On one side of an outdoor robot, a sloping panel fills the gap between its round base and the narrow load box above, and carries the user's controls. Heights are from the ground, plan positions from the base's centre.

- The base cover's top edge is at 399 mm, on a radius of 254 mm, with its side flattened to between 233 and 237 mm. Rain must run off outside it.
- The box's side is 52 mm out at 400 mm and 101 mm out at 586 mm, where it bends. It is 2 mm aluminium.
- Controls, as thread and head: emergency stop 22 mm with a 75 mm yellow disc, main switch 22 and 40, reset 16 and 18, brake-release key 16 and 20, charge socket 24 and 30, service socket 16 and 19, sounder 28 and 34.
- A gloved hand must find the stop without touching anything else. It is pressed with 40 N.
- 30 a year.

The controls need a flat face, while the foot has to follow a circle. I take one sheet of 2 mm 5052 with a flat middle and seven small bends fanning out on each side. A press brake makes that without a forming tool, and the alloy welds to the box.

The foot stands at 404 mm on a 262 mm radius, with the flat 242 mm out. It overhangs the cover by 5 to 9 mm, so water drips clear. The flat leans 38 degrees from upright and faces a standing user. It is about 200 mm wide at the foot and widens upward.

The stop sits in the middle, at 495 mm. The other six stand round it in two groups, with at least 27 mm between any head and the yellow disc. Switch and charge socket, the largest of the near ones, lie low on either side. Holes are 0.3 mm over the threads. A 1.3 mm groove along the box takes the weld.

The part in build123d (millimetres):

```python
"""Control cheek. The trough is the load box."""

import math
from build123d import *

SHEET = 2
BOX_Z = 400
BOX_Y = 52
CREASE_Y = 101
CREASE_Z = 586
CHEEK_R, CHEEK_Y, CHEEK_Z, APEX_X, FACETS = 262, 242, 404, 200, 7
APEX_PAST = 32  # the fan of bends aims this far past the crease, so that they stay apart
CHEEK_GAP = 1.3  # weld groove along the trough
SLOPE = math.degrees(math.atan2(CHEEK_Y - CREASE_Y, CREASE_Z - CHEEK_Z))  # of the panel's flat, from upright
FLARE = math.degrees(math.atan2(CREASE_Y - BOX_Y, CREASE_Z - BOX_Z))  # of the trough's sides
STOP_Z = 495
STOP_HOLE = 22.3
CONTROLS = {"switch": ((-78, -35), 22), "reset": ((-66, 35), 16), "service": ((-112, 45), 16), "charge": ((78, -35), 24), "release": ((66, 35), 16), "sounder": ((112, 45), 28)}


def sin(degrees):
    return math.sin(math.radians(degrees))


def cos(degrees):
    return math.cos(math.radians(degrees))


def tan(degrees):
    return math.tan(math.radians(degrees))


def frame(origin, z_dir, x_dir=None):
    return Plane(origin=origin, z_dir=z_dir, x_dir=x_dir).location


def trough_y(z, inside=0):
    """Half the trough's width at a height under the crease."""
    return BOX_Y + (z - BOX_Z) * tan(FLARE) - inside / cos(FLARE)


def on_cheek(side, out=0):
    """At a stop button, z outward."""
    y = CHEEK_Y - (STOP_Z - CHEEK_Z) * tan(SLOPE)
    return frame((0, side * y, STOP_Z), (0, side * cos(SLOPE), sin(SLOPE)), (-side, 0, 0)) * Pos(0, 0, out)


def cheek_facets():
    """The corners of the cheek's outer faces, from the middle one out to the +x end; each runs anticlockwise from its foot."""
    first, last = (math.degrees(math.acos(y / CHEEK_R)) for y in (CHEEK_Y, trough_y(CHEEK_Z, -CHEEK_GAP)))
    feet = [Vector(CHEEK_R * sin(a), -CHEEK_R * cos(a), CHEEK_Z) for a in (first + (last - first) * k / FACETS for k in range(FACETS + 1))]
    crease = Vector(APEX_X, -CREASE_Y, CREASE_Z)
    apex = crease + (crease - feet[0]).normalized() * APEX_PAST
    proud = lambda p: -p.Y - trough_y(p.Z, -CHEEK_GAP)
    tops = [p + (apex - p) * (proud(p) / (proud(p) - proud(apex))) for p in feet[:-1]]
    other = lambda p: Vector(-p.X, p.Y, p.Z)
    fan = [[feet[k], feet[k + 1], tops[k + 1], tops[k]] for k in range(FACETS - 1)]
    return [[other(feet[0]), feet[0], tops[0], other(tops[0])], *fan, [feet[-2], feet[-1], tops[-1]]]


def make_cheek():
    with BuildPart() as cheek:
        for points in cheek_facets():
            extrude(Face(Wire.make_polygon(points)), -SHEET)
        split(bisect_by=Plane.YZ, keep=Keep.TOP)
        mirror(about=Plane.YZ)
        with Locations(on_cheek(-1)):
            Cylinder(STOP_HOLE / 2, 4 * SHEET, mode=Mode.SUBTRACT)
    return cheek.part


with BuildPart() as cheek:
    add(make_cheek())
    for place, thread in CONTROLS.values():
        with Locations(on_cheek(-1) * Pos(*place)):
            Cylinder(thread / 2 + 0.15, 4 * SHEET, mode=Mode.SUBTRACT)

result = cheek.part
```
